The hood covers a touch screen, 2,000 a year, worked with wet gloves, wiped with ethanol and leaned on with 100 N at x 111 (x from the rear face, y from the centreline, z from the bench). The display, 105.5 across and 67.2 along the slope, has its front face centred at x 69.3, z 139.8, tilted 20° forward; its 96 x 55 visible area lies 2.5 up the slope, and a foam ring squeezed to 1.4 seals it. A steel bracket clamps it with vertical M3 screws at x 24.2, y ±48, z 149.0 and x 107.6, y ±28, z 123.4; a lower shell's 2 mm lip enters on a 20° seam through x 22, z 146.8, with M3 screws at y ±67.5, x 54, z 136.2 and x 102, z 118.7; and a rear cover hooks 3 mm under its back edge at x 4, z 148.

A drafted shell in PC-ABS V0, moulded with the show face in the cavity, takes the window, bosses and laps in one piece. The 3 mm wall lies parallel to the glass, with 1.4 between them for the foam.

A flat wall would leave the glass 4.4 deep, and a gloved finger would catch at the edge. So the surface is dished by 1.7 over about 10 mm round the window, which brings the rim to 2.7 above the glass.

Four ribs inside centre the display before the bracket clamps it. The mould opens vertically, and if the two at its sides ended square to the glass, their upper ends would overhang by 1.2 mm and lock the hood on the core. So these ends are cut back along the slope, by 0.7 mm at the root and 2.0 at the crest; they stand 1° off the vertical and release. The front bracket bosses have little height: the outer surface is only about 7 mm above their joint face and slopes. A 6 mm hole for a normal insert would nearly break through, so these two take 3 mm inserts in 4 mm holes. The inner half of the lower edge is cut back to lap outside the lower shell's lip, and the back edge is cut back likewise for the cover's hook.

The model, in FreeCAD:

```python
"""Hood."""

import FreeCAD as App
import Part
from FreeCAD import Vector
from math import cos, radians, sin, tan

HALF = 80
WALL = 3
DRAFT = 1
FLANK_DRAFT = 0.75
NECK = 92.5
OUTER_R = 6
BACK_SEAM = 10
SEAM_R = 12
HOOD_SEAM_ANGLE = 38
GAP = 0.2
HEAD_X, HEAD_Z, SLOPE = 22, 134, 20
CHIN, CROWN, CROWN_R, BROW, BROW_R = 5.5, 26, 23, 120, 20  # the head's lower and upper level, and its front
WINDOW_U, WINDOW, DISH_W, DISH_DEPTH = 40, (55, 96), 10, 1.7
FAR = 300  # beyond every shell
LAP = 2
REBATE_INSET = 1.3
LIP_START = 26
CROWN_SEAM_R, CROWN_LAP, CROWN_LAP_HALF = 23.3, 3, 72  # the rear cover's lip under the hood
RIB = 1.4
BOSS_D = 8
INSERT_D = 4
BOSS_Y = 67.5
ROOT_R = 0.75
SHORT_INSERT_L = 3
BRACKET_US = (3, 78)
DISPLAY = (67.2, 105.5, 4.5)
DISPLAY_U = WINDOW_U + 2.5
GASKET_SET = 1.4
SIDES = (-1, 1)
HEAD = App.Placement(Vector(HEAD_X, 0, HEAD_Z), App.Rotation(Vector(0, 1, 0), SLOPE))  # u runs down the slope, n out of the screen


def lean(height, angle=DRAFT):
    return height * tan(radians(angle))


def on_head(x, n):
    """The side-view point at x of the sloping plane at level n of the head."""
    return x, HEAD_Z + n / cos(radians(SLOPE)) - lean(x - HEAD_X, SLOPE)


def on_seam(z):
    """The side-view point at z of the seam between the rear cover and the lower shell."""
    return BACK_SEAM + lean(abs(z - NECK)), z


def on_crown(radius, past):
    """The side-view point at a radius along the seam between rear cover and hood, and so far past it."""
    angle = radians(HOOD_SEAM_ANGLE)
    return HEAD_X - radius * cos(angle) + past * sin(angle), HEAD_Z + radius * sin(angle) + past * cos(angle)


def head_point(u, y, n):
    return HEAD.multVec(Vector(u, y, n))


GLASS_N = CROWN - WALL - GASKET_SET
BRACKET_N = GLASS_N - DISPLAY[2]
REAR_KNEE, FRONT_KNEE = (head_point(u, 0, BRACKET_N) for u in BRACKET_US)
HOOD_SEATS = [Vector(x, s * BOSS_Y, on_head(x, 13)[1]) for x in (54, 102) for s in SIDES]
BRACKET_SEATS = [knee + Vector(x, s * y, 0) for knee, x, y in ((REAR_KNEE, -6.5, 48), (FRONT_KNEE, 6.5, 28)) for s in SIDES]
HOOD_SEAM = [(HEAD_X, HEAD_Z), (HEAD_X - 80, HEAD_Z + lean(80, HOOD_SEAM_ANGLE))]
LINER_SIDE = [on_seam(NECK + GAP), (BROW + 40, NECK + GAP), on_head(BROW + 40, SEAM_R), (*on_head(BACK_SEAM + 1, SEAM_R), SEAM_R)]
HOOD_SIDE = [*HOOD_SEAM[::-1], on_head(BROW + 35, CHIN + 3), (BROW + 35, FAR), (HEAD_X - 80, FAR)]


def outline(corners, grow=0):
    """A convex polygon, grown outward; a corner with a third number is rounded to that radius."""
    points = [Vector(c[0], c[1], 0) for c in corners]
    stops = []
    for i, corner in enumerate(corners):
        before = (points[i - 1] - points[i]).normalize()
        after = (points[(i + 1) % len(points)] - points[i]).normalize()
        angle = before.getAngle(after)
        inward = (before + after) * (1 / sin(angle))  # to a point 1 mm from both sides
        tip = points[i] - inward * grow
        if len(corner) == 3:
            radius = corner[2] + grow
            run = radius / tan(angle / 2)
            middle = tip + inward * radius - (before + after).normalize() * radius
            stops.append((tip + before * run, middle, tip + after * run))
        else:
            stops.append((tip,))
    edges = []
    for i, stop in enumerate(stops):
        edges.append(Part.LineSegment(stops[i - 1][-1], stop[0]).toShape())
        if len(stop) == 3:
            edges.append(Part.Arc(*stop).toShape())
    return Part.Wire(edges)


def across(corners, half=150, grow=0):
    """A side outline drawn out to both sides."""
    face = Part.Face(outline(corners, grow))
    face.rotate(Vector(0, 0, 0), Vector(1, 0, 0), 90)
    face.translate(Vector(0, -half, 0))
    return face.extrude(Vector(0, 2 * half, 0))


def hood_form(inset):
    """The hood's solid form, inset from its outside: the flanks lean in from the seam, nose and edges are rounded."""
    side = [(0, NECK, 8), (BROW + lean(18), NECK), on_head(BROW - lean(15), CROWN), (*on_head(0, CROWN), CROWN_R)]
    low, high = (HALF - inset - lean(n - SEAM_R, FLANK_DRAFT) for n in (-100, 100))
    section = [(-low, -100), (low, -100), (high, 100), (-high, 100), (-low, -100)]
    flanks = Part.Face(Part.makePolygon([head_point(-100, y, n) for y, n in section]))
    form = across(side, HALF + 5, -inset).common(flanks.extrude(HEAD.Rotation.multVec(Vector(300, 0, 0))))
    nose = [e for e in form.Edges if e.CenterOfMass.x > BROW - inset - 1 and abs(e.CenterOfMass.y) > 1]
    form = form.makeFillet(BROW_R - inset, nose)
    # the rounding runs on from the back edges along the whole outline
    back = [e for e in form.Edges if e.CenterOfMass.x < inset + 0.1 and abs(e.CenterOfMass.y) > 1]
    return form.makeFillet(OUTER_R - inset, back)


def crown_sill(grow=0):
    """The rear cover's top edge slopes outward, so that spills run off."""
    return across([on_crown(CROWN_SEAM_R + 1, -1), on_crown(CROWN_SEAM_R - 2, 2), on_crown(CROWN_SEAM_R - 5, -1)], CROWN_LAP_HALF + grow, grow)


def crown_band(grow=0):
    return across([on_crown(CROWN_SEAM_R + r, past) for r, past in ((-5, -1), (5, -1), (5, CROWN_LAP), (-5, CROWN_LAP))], CROWN_LAP_HALF + grow, grow)


def hood_zone():
    return across(HOOD_SIDE).cut(across(LINER_SIDE, grow=GAP)).cut(crown_sill(GAP))


def shell(form, zone, rebate):
    """The wall of a form within its zone; its inner half is cut back as a rebate."""
    wall = form(0).common(zone).cut(form(WALL))
    return wall.cut(form(REBATE_INSET).common(rebate))


def boss(seat, length, d=BOSS_D):
    """A drafted post behind a joint face."""
    return Part.makeCone(d / 2, d / 2 + lean(length), length, seat)


def insert_hole(seat, depth):
    return Part.makeCone(INSERT_D / 2 + 0.01, INSERT_D / 2 + 0.01 - lean(depth, 0.6), depth, seat)


def rib(length, height):
    """A drafted rib along y, with its crest at the origin."""
    root = RIB / 2 + lean(height)
    return across([(-root, -height), (root, -height), (RIB / 2, 0), (-RIB / 2, 0)], length / 2)


def pane(n, width, height, radius):
    """A rounded rectangle round the middle of the window, at level n of the head."""
    corners = [(WINDOW_U + i * width / 2, j * height / 2, radius) for i, j in ((-1, -1), (1, -1), (1, 1), (-1, 1))]
    place = HEAD * App.Placement(Vector(0, 0, n), App.Rotation())
    return outline(corners).transformed(place.toMatrix())


def dish():
    """The shallow hollow round the screen, and the window through it."""
    hollow = Part.makeLoft([
        pane(CROWN + DISH_DEPTH, WINDOW[0] + 4 * DISH_W + 1, WINDOW[1] + 4 * DISH_W + 1, 2 * DISH_W + 1.5),
        pane(CROWN - DISH_DEPTH, WINDOW[0] + 1, WINDOW[1] + 1, 1.5),
    ], True, True)
    window = Part.Face(pane(CROWN - DISH_DEPTH, *WINDOW, 1)).extrude(Vector(0, 0, -2))
    return hollow.fuse(window)


posts = [boss(seat, 15) for seat in HOOD_SEATS + BRACKET_SEATS]

# four ribs centre the display
u, y, n = DISPLAY[0] / 2, DISPLAY[1] / 2 + 1.1, GLASS_N - 2
along = HEAD.Rotation * App.Rotation(Vector(1, 1, 0), 180)  # crest down, running down the slope
level = App.Rotation(Vector(0, 1, 0), 180)  # crest down, running across
places = [App.Placement(head_point(DISPLAY_U, s * y, n), along) for s in SIDES]
places += [App.Placement(head_point(DISPLAY_U + end, 0, n), level) for end in (-u - 1, u + 1.8)]
ribs = [rib(30, 5).transformed(place.toMatrix()) for place in places]
# the mould opens vertically: the upper ends of the two at the display's sides are drafted that way, or they would lock on the core
tip = head_point(DISPLAY_U - 13, 0, n)  # where their crests end
beyond = across([(tip.x - 5, tip.z - 1), (tip.x + lean(1), tip.z - 1), (tip.x - lean(9), tip.z + 9), (tip.x - 5, tip.z + 9)])
posts += [r.cut(beyond) for r in ribs[:2]] + ribs[2:]
posts = Part.makeCompound(posts).common(hood_form(2))

high = SEAM_R + LAP + GAP
rebate = across([(LIP_START, NECK), (BROW + 10, NECK), on_head(BROW + 10, high), on_head(LIP_START + 2, high)])
hood = shell(hood_form, hood_zone(), rebate.fuse(crown_band(GAP))).fuse(posts).removeSplitter()

# the roots of the posts, where they meet the inside of the wall
inside = hood_form(WALL).Shells[0]
roots = [e for e in hood.Edges
         if all(v.distToShape(posts)[0] < 0.01 and v.distToShape(inside)[0] < 0.01 for v in e.Vertexes)]
hood = hood.makeFillet(ROOT_R, roots)

hood = hood.cut(dish())
for seats, depth in ((HOOD_SEATS, 10), (BRACKET_SEATS[:2], 7), (BRACKET_SEATS[2:], SHORT_INSERT_L + 1)):
    for seat in seats:
        hood = hood.cut(insert_hole(seat, depth))

result = hood.removeSplitter()
Part.show(result)
```
